- Front bearing of a hardened steel shaft that turns inside a hardened steel pinion, in a snake robot's joint.
- Datum: the pinion's flat front face, 0; inward is positive.
- Pinion: bore 8.00 mm from 0 to 5.7. Its rim is less than 1 mm thick at the front and must not be stretched.
- Shaft: 6.97 mm journal. Its 9.5 mm shoulder faces the pinion from −0.8 and pushes toward it.
- Load at stall: 1,230 N radial, 190 N axial.
- Motion: slow, up to 38°/s between shaft and pinion, both ways.
- Grease at assembly only; dry, indoors.
- 15 a year.

Steel must not run on steel here, and the motion is slow and heavily loaded: a case for greased phosphor bronze.

Diameters of 7 and 8 mm leave a wall of only 0.5 mm. It is backed by the pinion all along. Such a wall would spring if it were bored last, so the bore is reamed in the solid bar and the outside turned down in the same chucking.

The body is 5.5 mm long. With the flange, and less the chamfer at the mouth, 6 mm of bore carries the shaft: 1,230 N / (7 × 6 mm) = 29 MPa. The 9.5 × 0.8 mm flange takes the shoulder's 190 N at about 7 MPa.

The outside is 7.98 mm, 0.02 under the bore. The bush is bonded in, so it puts no hoop stress into the thin rim, and the shaft's shoulder keeps it from coming out. The running play is 0.03 mm.

The model, in FreeCAD:

```python
"""Shaft bush. The pitch shaft's front bearing, greased. It is bonded into the sleeve pinion, and its flange takes the shaft's thrust.

Z starts at the joint's hinge and runs into the pinion, whose front face, the brief's 0, is at SLEEVE_TOE = 18.8 mm."""

import FreeCAD as App
import Part
from FreeCAD import Vector

BREAK = 0.3  # lead-in chamfers
CLOSE = 0.02  # play of the round bonded seat
SHAFT_BUSH_D, SHAFT_BUSH_L, SHAFT_BUSH_FLANGE, SHAFT_BUSH_BREAK = 8, 5.5, 0.8, 0.2  # bronze, between sleeve pinion and pitch shaft
SHAFT_HUB_D = 9.5
SHAFT_SEAT_D = 7


def half_section(points):
    """A turned piece's section, from (radius, z)."""
    corners = [Vector(r, 0, z) for r, z in points]
    return Part.Face(Part.makePolygon(corners + corners[:1]))


SLEEVE_TOE = 18.8
SHAFT_SHOULDER, SHAFT_BUSH_END, SHAFT_BUSH_R = SLEEVE_TOE - SHAFT_BUSH_FLANGE, SLEEVE_TOE + SHAFT_BUSH_L, (SHAFT_BUSH_D - CLOSE) / 2
SHAFT_BUSH_OUTSIDE = [(SHAFT_HUB_D / 2, SHAFT_SHOULDER), (SHAFT_HUB_D / 2, SLEEVE_TOE), (SHAFT_BUSH_R, SLEEVE_TOE),
                      (SHAFT_BUSH_R, SHAFT_BUSH_END - SHAFT_BUSH_BREAK), (SHAFT_BUSH_R - SHAFT_BUSH_BREAK, SHAFT_BUSH_END)]
SHAFT_BUSH_INSIDE = [(SHAFT_SEAT_D / 2, SHAFT_BUSH_END), (SHAFT_SEAT_D / 2, SHAFT_SHOULDER + BREAK), (SHAFT_SEAT_D / 2 + BREAK, SHAFT_SHOULDER)]

bush = half_section(SHAFT_BUSH_OUTSIDE + SHAFT_BUSH_INSIDE).revolve(Vector(0, 0, 0), Vector(0, 0, 1), 360)

result = bush
Part.show(result)
```
